The position encoder at the back of a servo motor needs a watertight lid that also carries its cable receptacle. Positions count rearward from the rear bracket's machined face. The bracket offers a round pilot of 84.6 mm, 3 high, and four M4 threads on a 110 circle at 45 degrees. The encoder and its mounting ears fill 83 mm across, and its wiring loop reaches back to 43.2 mm. The receptacle points up, with its axis at 25 mm: flange 38.1 square, M3 screws in a 29.4 square, back shell 28.6 wide and 8 deep, solder cups 5 mm further. Its flange may sit up to 70 mm above the motor's axis, and the lid may reach back to 70 mm. Lid and bracket must touch metal to metal for the earth, with 1 mm nitrile sheet as the seal. Coolant spray, air inside near 97 C, 6,000 a year.

A round pot with a box on top follows the encoder and brings the receptacle's seat to 65.5 mm above the axis. I die-cast it in A380, with one slide for the receptacle's hole. The mouth is 85.4 mm, which locates it on the pilot within 0.4 mm, and the end wall is 3 mm thick with its outside at 47 mm.

Four lugs stand 0.8 mm proud of the sealing face and seat on the bracket. They carry the earth and stop the 1 mm gasket at 20% squeeze, however hard the screws are tightened.

The receptacle's M3 holes are blind, so that no water follows the threads. They go about 6.6 mm deep with the drill's tip. The box's inside has a crown of 11 mm radius, which leaves over 8 mm of metal at the holes while the middle of the roof stays at 5 to 6 mm. Short fins every 10 degrees add surface for the heat.

The model, in CadQuery:

```python
"""Encoder cover. z = 0 is the sealing face; the four lugs stand proud of it and set the gasket's squeeze."""

import math
import cadquery as cq

STOCK = 0.5  # on the machined faces of die castings
DRAFT = 1.5
CORE_DRAFT = 3
PITCH = {2: 0.4, 2.5: 0.45, 3: 0.5, 4: 0.7, 5: 0.8, 6: 1, 8: 1.25, 12: 1.75}
CLEAR = {2: 2.2, 2.5: 2.9, 3: 3.4, 4: 4.5, 5: 5.5, 8: 9}
GASKET_SET = 0.8
FRAME_AT = 20
FRAME_L = 154
FRAME_END_AT = FRAME_AT + FRAME_L
REAR_T = 5
REAR_FACE_AT = FRAME_END_AT + REAR_T
SIGNAL_AT = 204
SIGNAL_SHELL = (38.1, 29.4, 31.75, 21.5, 28.6, 8)  # size 20, 1 1/4-18 UNEF
SHELL_PLAY = 0.6  # of the back shell in its hole
CAP_AT, REAR_END_AT = REAR_FACE_AT + GASKET_SET, 226
CAP_L = REAR_END_AT - CAP_AT
CAP_D, CAP_FIN_D, CAP_FIN_T, CAP_FIN_STEP, CAP_FIN_FROM, CAP_DRAFT, CAP_EDGE_R = 91, 100, 3.2, 10, 40, 1, 2
CAP_BOSS_W, CAP_BOSS_Y = 42, 65.5
CAP_BORE, CAP_WALL, CAP_ROOF, CAP_CROWN, SIGNAL_THREAD = 85.4, 3, 6, 11, 5
CAP_SEAT_D, CAP_SEAT_W = 102, 63  # the sealing face, sunk between the lugs
CAP_FLANGE_T = 5
CAP_LUG_D = 11.5
CAP_SCREW_CIRCLE = 110


def polar(r, angle):
    return (r * math.cos(math.radians(angle)), r * math.sin(math.radians(angle)))


def circle_of(d, count, start):
    return [polar(d / 2, start + 360 * k / count) for k in range(count)]


def square_of(side):
    return [(sx * side / 2, sy * side / 2) for sx, sy in ((1, 1), (-1, 1), (-1, -1), (1, -1))]


def lean(length, angle):
    return length * math.tan(math.radians(angle))


CAP_HOLES = circle_of(CAP_SCREW_CIRCLE, 4, 45)


def drill_depth(d, thread):
    """Depth of the full tap drill under a blind thread."""
    return thread + 1.5 * PITCH[d] + 0.1


def tap_drill(d):
    return round(d - PITCH[d] + 0.001, 2 if d < 3 else 1)


def tapped(d, thread):
    """A blind tapped hole that goes down from z = 0."""
    core, deep = tap_drill(d) / 2, drill_depth(d, thread)
    points = [(0, 0), (d / 2, 0), (d / 2, -thread), (core, -thread), (core, -deep), (0, -deep - lean(core, 31))]
    return cq.Workplane("XZ").polyline(points).close().revolve(360, (0, 0, 0), (0, 1, 0))


def keyhole(d, width, top, r, crown, lugs=False):
    """The encoder cover's outline: a circle with the receptacle's box on it; r rounds the box's foot, crown its top."""
    box = math.degrees(math.acos(width / d))
    at = 180 - box
    outline = (
        cq.Workplane("XY")
        .moveTo(*polar(d / 2, box))
        .lineTo(width / 2, top)
        .lineTo(-width / 2, top)
        .lineTo(*polar(d / 2, at))
    )
    if lugs:
        foot = math.degrees(math.asin(CAP_LUG_D / d))
        end_r = math.hypot(CAP_SCREW_CIRCLE / 2, CAP_LUG_D / 2)
        end = math.degrees(math.atan(CAP_LUG_D / CAP_SCREW_CIRCLE))
        for a in (135, 225, 315, 405):
            outline = (
                outline.threePointArc(polar(d / 2, (at + a - foot) / 2), polar(d / 2, a - foot))
                .lineTo(*polar(end_r, a - end))
                .threePointArc(polar((CAP_SCREW_CIRCLE + CAP_LUG_D) / 2, a), polar(end_r, a + end))
                .lineTo(*polar(d / 2, a + foot))
            )
            at = a + foot
    wire = outline.threePointArc(polar(d / 2, (at + 360 + box) / 2), polar(d / 2, 360 + box)).close().val()
    wire = wire.fillet2D(r, [v for v in wire.Vertices() if abs(math.hypot(v.X, v.Y) - d / 2) < 0.01])
    wire = wire.fillet2D(crown, [v for v in wire.Vertices() if abs(v.Y - top) < 0.01])
    return cq.Sketch().face(wire)


CAP_FIN_ANGLES = [90 + a for a in range(CAP_FIN_FROM, 360 - CAP_FIN_FROM + 1, CAP_FIN_STEP)]
SIGNAL_TAPS = [(x, SIGNAL_AT - CAP_AT + z) for x, z in square_of(SIGNAL_SHELL[1])]
CAP_HOLE_D, CAP_HOLE_DEEP, CAP_BASE = SIGNAL_SHELL[4] + SHELL_PLAY, CAP_ROOF + 4, GASKET_SET + STOCK


def cover_room():
    """The inside of the encoder cover at its mouth. The round crown leaves metal under the receptacle's blind holes."""
    return keyhole(CAP_BORE, CAP_BOSS_W - 2 * CAP_WALL, CAP_BOSS_Y - CAP_ROOF + 1, 2.2, CAP_CROWN)


def cover_side_core():
    """The slide that casts the receptacle's hole, so that the cutter stays in the dense skin."""
    r = CAP_HOLE_D / 2 - STOCK - lean(CAP_HOLE_DEEP, DRAFT)
    foot = cq.Vector(0, CAP_BOSS_Y - CAP_HOLE_DEEP, SIGNAL_AT - CAP_AT)
    core = cq.Solid.makeCone(r, r + lean(CAP_BOSS_Y, DRAFT), CAP_BOSS_Y, foot, cq.Vector(0, 1, 0))
    return cq.Workplane(obj=core)


def encoder_cover_casting():
    top = CAP_BOSS_Y + STOCK + lean(CAP_L, CAP_DRAFT)
    base = cq.Plane(origin=(0, 0, -CAP_BASE))
    room = (
        cq.Workplane(base)
        .placeSketch(cover_room())
        .extrude(CAP_L + CAP_BASE - CAP_WALL, taper=DRAFT)
        .faces(">Z")
        .edges()
        .fillet(0.8)
    )
    casting = (
        cq.Workplane(base)
        .placeSketch(keyhole(CAP_D, CAP_BOSS_W, top, 3, 3))
        .extrude(CAP_L + CAP_BASE, taper=CAP_DRAFT)
        .faces(">Z")
        .edges()
        .fillet(CAP_EDGE_R)
    )
    fin = (
        cq.Workplane("XY", origin=(CAP_FIN_D / 2 - 3.6, 0, CAP_FLANGE_T - 1))
        .placeSketch(cq.Sketch().rect(7, CAP_FIN_T).vertices().fillet(1.2))
        .extrude(CAP_L - CAP_FLANGE_T + 1 - CAP_EDGE_R - 0.5, taper=CAP_DRAFT)
    )
    for a in CAP_FIN_ANGLES:
        casting = casting.union(fin.rotate((0, 0, 0), (0, 0, 1), a))
    flange = (
        cq.Workplane(base)
        .placeSketch(keyhole(CAP_FIN_D + 1, CAP_BOSS_W + 4, top + 0.4, 2, 2, lugs=True))
        .extrude(CAP_FLANGE_T + CAP_BASE, taper=CORE_DRAFT)
    )
    return casting.union(flange).cut(room).cut(cover_side_core())


pad = cq.Plane(origin=(0, CAP_BOSS_Y, 0), xDir=(-1, 0, 0), normal=(0, 1, 0))
machined = cq.Workplane("XY", origin=(0, CAP_BOSS_Y - 100, -GASKET_SET)).box(200, 200, 100, centered=(True, True, False))
seat = (
    cq.Workplane("XY")
    .circle(CAP_SEAT_D / 2)
    .extrude(-GASKET_SET)
    .union(cq.Workplane("XY").center(0, CAP_SEAT_D / 2).rect(CAP_SEAT_W, CAP_SEAT_D).extrude(-GASKET_SET))
)
signal_tap = tapped(3, SIGNAL_THREAD).val()

cover = (
    encoder_cover_casting()
    .intersect(machined)
    .cut(seat)
    .cut(cq.Workplane("XY").pushPoints(CAP_HOLES).circle(CLEAR[4] / 2).extrude(2 * CAP_L, both=True))
    .copyWorkplane(cq.Workplane(pad))
    .pushPoints([(0, SIGNAL_AT - CAP_AT)])
    .hole(CAP_HOLE_D, CAP_HOLE_DEEP)
    .copyWorkplane(cq.Workplane(pad))
    .pushPoints(SIGNAL_TAPS)
    .cutEach(lambda loc: signal_tap.moved(loc), True)
)

result = cover
```
